Right-hand wall of a bandsaw's lower wheel housing, 400 a year. It is welded to its neighbours and closes the housing against dust.

Datum: x = 0 at the wheel's axis, y = 0 at the housing's front, z = 0 at the floor.

- Outer face at x 272; back edge at y 115; from the base at z 75 to the deck's underside at z 809.
- The door's foam seal, 5 mm wide, presses on the housing's front at x 263 to 268.
- A dust hood is welded outside, over y 8 to 112 and z 648 to 771. Air must pass into it.
- A door knob turns on an M6 screw at y 20, z 486.
- A guard is held by an M6 knob at y 24, z 795, and by an M3 peg at y 42, z 787. The knob is taken out often.
- A door switch inside is held by two M4 screws from outside, at y 35, z 184 and 214.

The wall needs a face for the door's seal, so it is a 3 mm S235 sheet with one bend: the side, 115 mm deep, and a 22 mm lip across the front. The lip also stiffens the free edge beside the door. It is laser cut, bent, welded in and painted with the frame.

The dust opening is 84 x 108 mm with 6 mm corners. It lies inside the hood's outline all round, so the hood's weld has solid sheet under it.

Three millimetres hold only three turns of M6, too few for screws that carry a knob or come out often. Those two places have 8.75 mm holes for pressed-in nuts. The M3 peg gets six turns, so its thread is cut in the sheet itself, after welding. The switch has its own threads and needs only 4.5 mm clearance holes.

The part in CadQuery (millimetres):

```python
"""Lower side."""

import cadquery as cq

SHEET = 3
LIP = 22
DEPTH = 115
DECK = 812
BASE_TOP = 75
RIGHT = 272
SIDE = RIGHT - SHEET
UNDER_DECK = DECK - SHEET
WING_AT = (24, 795)
PEG_AT = (42, 787)
LATCHES = (1640, 486)
LATCH_Y = 20
CLINCH_HOLE = 8.75
PORT_Y = 60
PORT_LIP = 648
SWITCH_Y = 35
SWITCH_Z = 199
SWITCH_SCREWS = (-15, 15)


def holes(d, *spots):
    return cq.Workplane("YZ", origin=(SIDE, 0, 0)).pushPoints(spots).circle(d / 2).extrude(SHEET)


# Sheet with a square bend of inside radius SHEET
body = (
    cq.Workplane("XY", origin=(0, 0, BASE_TOP))
    .moveTo(RIGHT - LIP, 0)
    .lineTo(RIGHT - 2 * SHEET, 0)
    .tangentArcPoint((RIGHT, 2 * SHEET), relative=False)
    .lineTo(RIGHT, DEPTH)
    .lineTo(SIDE, DEPTH)
    .lineTo(SIDE, 2 * SHEET)
    .tangentArcPoint((RIGHT - 2 * SHEET, SHEET), relative=False)
    .lineTo(RIGHT - LIP, SHEET)
    .close()
    .extrude(UNDER_DECK - BASE_TOP)
)

port = (
    cq.Workplane("YZ", origin=(SIDE, 0, 0))
    .center(PORT_Y + 2, PORT_LIP + 58)
    .rect(84, 108)
    .extrude(SHEET)
    .edges("|X")
    .fillet(6)
)

result = (
    body.cut(port)
    .cut(holes(CLINCH_HOLE, (LATCH_Y, LATCHES[1]), WING_AT))
    .cut(holes(3, PEG_AT))
    .cut(holes(4.5, *[(SWITCH_Y, SWITCH_Z + z) for z in SWITCH_SCREWS]))
)
```
